A robot's upper arm is screwed to its shoulder joint through a round opening, and this piece closes that opening against dust and fingers, yet must come off for service. Taking the web at the bottom as z = 0, the opening is 51 mm across up to z = 11.1, where it widens to a 57 mm seat, about 1 mm below the arm's crowned skin and deeper towards the arm's neck; the web has two M2.5 threads, 3.5 mm deep, opposite each other on a 42 mm circle. On the same circle, 30° to either side of each thread, stand M4 screw heads 7 mm across, and a clip 6 mm high, 60° from one thread, holds a cable that comes from the middle, so that way must stay free; it bears no load beyond a hand's push, and 200 are needed a year.

At 200 a year, with no load to carry, a mould wouldn't pay, so the cap is printed in resin. Printing also gives the two long bosses for nothing.

The disc is 56.4 mm across and 1.6 mm thick, so away from the arm's neck its edge stands about 0.5 mm proud of the skin, with a 0.4 mm chamfer. A skirt 1.2 mm deep and 50.4 mm across centres it in the opening, with 0.3 mm of play all round.

The threads lie 11.1 mm below the seat. Two 7.5 mm bosses reach down to them and fit between the M4 heads. Each is counterbored 5.1 mm wide from the outside and leaves a 3 mm floor, so a short M2.5 x 6 screw clamps the floor straight against the web and has 3 mm of thread. The thin disc isn't pulled down and doesn't bow. Between the bosses the underside is open for clip and cable.

The model, in CadQuery:

```python
"""Upper arm cap. The web, which is z = 0 in the brief, lies at z = 13.5 here."""

import math
import cadquery as cq

LEAD_IN = 0.4
OUTPUT_T = 10
LINK_CIRCLE = 42
SCREWS = 6
WEB_T = 3.5
CAP_T = 1.6
CAP_RIM = 3
CAP_SINK = 2.4
CAP_BOSS_D = 7.5
CAP_FLOOR_T = 3
SEAM = 17
TOP = 44

opening_r, z_cap = LINK_CIRCLE / 2 + 4.5, TOP - SEAM - CAP_SINK
cap_angles = [side + 360 / SCREWS for side in (90, 270)]


def polar(r, angle):
    return r * math.cos(math.radians(angle)), r * math.sin(math.radians(angle))


rim, spigot, web = opening_r + CAP_RIM - 0.3, opening_r - 0.3, OUTPUT_T + WEB_T
spots = [polar(LINK_CIRCLE / 2, a) for a in cap_angles]

cap = (
    cq.Workplane("XZ")
    .polyline([
        (0, z_cap),
        (spigot - 1.5, z_cap),
        (spigot - 1.5, z_cap - 1.2),
        (spigot - LEAD_IN, z_cap - 1.2),
        (spigot, z_cap - 1.2 + LEAD_IN),
        (spigot, z_cap),
        (rim, z_cap),
        (rim, z_cap + CAP_T - LEAD_IN),
        (rim - LEAD_IN, z_cap + CAP_T),
        (0, z_cap + CAP_T),
    ])
    .close()
    .revolve(360, (0, 0, 0), (0, 1, 0))
)

bosses = (
    cq.Workplane("XY", origin=(0, 0, web))
    .pushPoints(spots)
    .circle(CAP_BOSS_D / 2)
    .extrude(z_cap - web)
)

depth = z_cap + CAP_T - web
result = (
    cap.union(bosses)
    .faces(">Z")
    .workplane(origin=(0, 0, 0))
    .pushPoints(spots)
    .cboreHole(2.9, 5.1, depth - CAP_FLOOR_T)
)
```
